A slide in a toy reacher's head turns two jaws at once. Datum: the jaws' pivot, x forward, jaws open, z = 0 mid-plane.

- It moves 9.5 mm towards −x, past a fixed 8 mm post at the origin.
- Each jaw has a 3 mm steel pin, 13 mm from the pivot. They swing from (4.8, ±12.1) to (−4.8, ±12.1).
- Round the post it works inside a drum of 17.8 mm inner radius, through a slit 3.5 mm high.
- A 2.2 mm rod pulls it with up to 150 N. The rod's head, 4.4 x 1.3 mm, has its front face at x = −21.2. The rod slants 0.73° towards +y going back, and must stay attached during assembly.
- A return spring, 10.4 mm inside and 28.5 mm long when free, presses on it at x = −24. The spring's other end rests on a tube's end at x = −44, whose bore is 8.6 mm high. The free spring must not buckle or jump off.
- Fixed guides at y = ±6.5, only beyond 1.75 mm above and below z = 0.
- 200,000 a year.

Everything here slides or snaps, so I choose acetal, injection moulded. The front is a fork 3 mm thick, which leaves 0.25 mm to each face of the slit and straddles the post. The pins swing equally to both sides of the pivot, so they shift only 0.9 mm across. Closed slots 3.3 mm wide and 4.4 mm long are enough. Each pin presses with 75 / (3 × 3) = 8 MPa.

A flange 12.5 mm square runs between the guides and seats the spring. The rod's head drops into a pocket in it and bears on about 6.8 mm², or 22 MPa at 150 N.

Behind the flange a stem reaches x = −62. That is 38 mm, longer than the free spring, and it ends 18 mm inside the tube, so the spring stays captive throughout assembly. The stem follows the rod's slant and carries it in an open groove. Its end is split into a clip, whose two barbs leave 1.2 mm and snap over the 2.2 mm rod.

CAD program (build123d, mm):

```python
"""Yoke."""

from math import atan2, cos, degrees, radians, sin
from build123d import *

DRAFT = 1.0
PIN_DRAFT = 0.5  # ribs, pins and bores
PLAY = 0.25  # between faces that slide
SEAT_PLAY = 0.15  # round pieces that only lie in a seat
END_PLAY = 0.4  # at the ends of pieces that are cut to length
LEAD_IN = 0.3
SMALLEST_R = 0.6
PIVOT_X = 439
BAR_X = 35.3
SHAFT_H = 13
SHAFT_WALL = 1.4
CHANNEL_DEPTH = 0.8
POST_D = 8
JAW_SWING = 43
PIN_D = 3
PIN_R = 13
PIN_LEAD = JAW_SWING / 2
PIN_X, PIN_Y = PIN_R * sin(radians(PIN_LEAD)), PIN_R * cos(radians(PIN_LEAD))
YOKE_H, YOKE_HALF, YOKE_NOSE_R, YOKE_WING = 1.5, 16.6, 17.4, 9
YOKE_FLANK = [(-1.5, YOKE_HALF, 3), (-12, YOKE_WING, 10)]
TAIL_FROM, TAIL_TO, TAIL_HALF, TAIL_CORNER = -24, -21, 6.25, 2.5  # the flange that the spring presses on
STEM_FROM, STEM_HALF, STEM_FIN, STEM_TIP = -62, 2.75, 4.8, 1  # the stem runs through the free spring and on into the shaft's bore
STEM_H = SHAFT_H / 2 - CHANNEL_DEPTH - SHAFT_WALL - LEAD_IN
CLIP_L, CLIP_GAP, BARB_L, BARB = 10, 2.7, 3, 0.5  # its end is a clip that snaps over the rod
ROD_D, ROD_Y = 2.2, 4.8
ROD_FROM, ROD_TO = BAR_X + 7, PIVOT_X - 21.2
ROD_HEAD_D, ROD_HEAD_H = 4.4, 1.3  # upset at both ends
ROD_SEAT_D = ROD_D + 2 * SEAT_PLAY
ROD_SLANT = degrees(atan2(-ROD_Y, ROD_TO - ROD_FROM))


def rounded(corners, inset=0):
    """An outline from its corners (x, y, radius), which run anticlockwise, or the line that lies inset within it."""
    points, radii = [], []
    for before, (x, y, radius), after in zip(corners[-1:] + corners[:-1], corners, corners[1:] + corners[:1]):
        come, go = Vector(x - before[0], y - before[1]).normalized(), Vector(after[0] - x, after[1] - y).normalized()
        points.append(Vector(x, y) + Vector(0, 0, 1).cross(come + go) * (inset / (1 + come.dot(go))))
        radii.append(radius and max(radius - inset * (1 if come.cross(go).Z > 0 else -1), SMALLEST_R))
    with BuildSketch() as outline:
        Polygon(*points, align=None)
        for point, radius in zip(points, radii):
            if radius:
                fillet(outline.vertices().sort_by_distance(point)[0], radius)
    return outline.sketch


def rectangle(x0, x1, y0, y1, radius=0):
    return rounded([(x, y, radius) for x, y in ((x0, y0), (x1, y0), (x1, y1), (x0, y1))])


def prism(sketch, z0, z1, angle=DRAFT):
    """The outline at z0, drafted in towards z1; a negative angle flares it."""
    with BuildPart() as solid:
        extrude(sketch.moved(Pos(Z=z0)), amount=z1 - z0, dir=(0, 0, 1))
        draft(solid.faces().filter_by(Axis.Z, reverse=True), Plane.XY.offset(z0), angle)
    return solid.part


def along_rod():
    """The stem follows the rod's slant, about the rod's head."""
    return Pos(ROD_TO - PIVOT_X, 0) * Rot(Z=ROD_SLANT) * Pos(PIVOT_X - ROD_TO, 0)


def yoke_channel():
    """The groove that the rod lies in, open at the top."""
    half = ROD_SEAT_D / 2
    return prism(rectangle(STEM_FROM + CLIP_L - 1, ROD_TO - PIVOT_X, -half, half), -half, TAIL_HALF + 1, -PIN_DRAFT).moved(along_rod())


def yoke_pocket():
    """The slot across that groove which takes the rod's head."""
    x, half = ROD_TO - PIVOT_X, ROD_HEAD_D / 2 + SMALLEST_R
    return prism(rectangle(x - ROD_HEAD_H, x + 2 * PLAY, -half, half, SMALLEST_R), -TAIL_HALF, TAIL_HALF + 1, -PIN_DRAFT)


def yoke_barbs():
    """One on each arm of the clip, with a ramp above it for the rod."""
    root, tip, under = CLIP_GAP / 2 + LEAD_IN, ROD_D / 2 - BARB, ROD_D / 2
    with BuildPart() as barbs:
        with BuildSketch(Plane.YZ.offset(STEM_FROM + STEM_TIP)):
            Polygon((root, under), (root, STEM_H - LEAD_IN), (tip, under + BARB), (tip, under), align=None)
            mirror(about=Plane.YZ)
        extrude(amount=BARB_L)
    return barbs.part.moved(along_rod())


slot, post, clip = PIN_D + 2 * SEAT_PLAY, POST_D + 2 * PLAY, STEM_FROM + CLIP_L
with BuildPart() as piece:
    # A flat fork round the post, with a closed crosswise slot for each drive pin, and fins that centre the spring
    with BuildSketch():
        flank = [(PIN_X, YOKE_HALF, 0), *YOKE_FLANK, (TAIL_FROM, YOKE_WING, 0), (TAIL_FROM, STEM_FIN, 0), (clip + STEM_FIN, STEM_FIN, 0),
                 (clip - 1, STEM_HALF / 2, 0)]
        add(rounded([*flank, *[(x, -y, r) for x, y, r in flank[::-1]]]))
        add(Circle(YOKE_NOSE_R, mode=Mode.PRIVATE).moved(Pos(-END_PLAY, 0)) & rectangle(PIN_X, YOKE_NOSE_R, -YOKE_HALF, YOKE_HALF))
        with Locations(*[(PIN_X, side * (PIN_Y + PIN_R) / 2) for side in (1, -1)]):
            SlotCenterToCenter(PIN_R - PIN_Y + SEAT_PLAY, slot, rotation=90, mode=Mode.SUBTRACT)
        with Locations((YOKE_NOSE_R / 2 - END_PLAY, 0)):
            SlotCenterToCenter(YOKE_NOSE_R, post, mode=Mode.SUBTRACT)
    extrude(amount=YOKE_H)
    # The flange runs between the head's guides and seats the spring
    with BuildPart():
        add(prism(rectangle(TAIL_FROM, TAIL_TO, -TAIL_HALF, TAIL_HALF), 0, TAIL_HALF, PIN_DRAFT))
        chamfer(faces().sort_by(Axis.Z)[-1].edges().filter_by(Axis.X), TAIL_CORNER)
    # The stem, split at its end into the clip's two arms
    with BuildPart(mode=Mode.PRIVATE) as stem:
        add(prism(rectangle(STEM_FROM, TAIL_FROM + 1, -STEM_HALF, STEM_HALF), 0, STEM_H))
        chamfer(stem.faces().sort_by(Axis.Z)[-1].edges().sort_by(Axis.X)[0], STEM_TIP)
    split_end = prism(rectangle(STEM_FROM - 2, clip, -CLIP_GAP / 2, CLIP_GAP / 2, SMALLEST_R), 0, STEM_H, -DRAFT)
    with Locations(along_rod()):
        add(stem.part)
        add(split_end, mode=Mode.SUBTRACT)
    mirror(about=Plane.XY)
    add([yoke_channel(), yoke_pocket()], mode=Mode.SUBTRACT)
    add(yoke_barbs())

result = piece.part
```
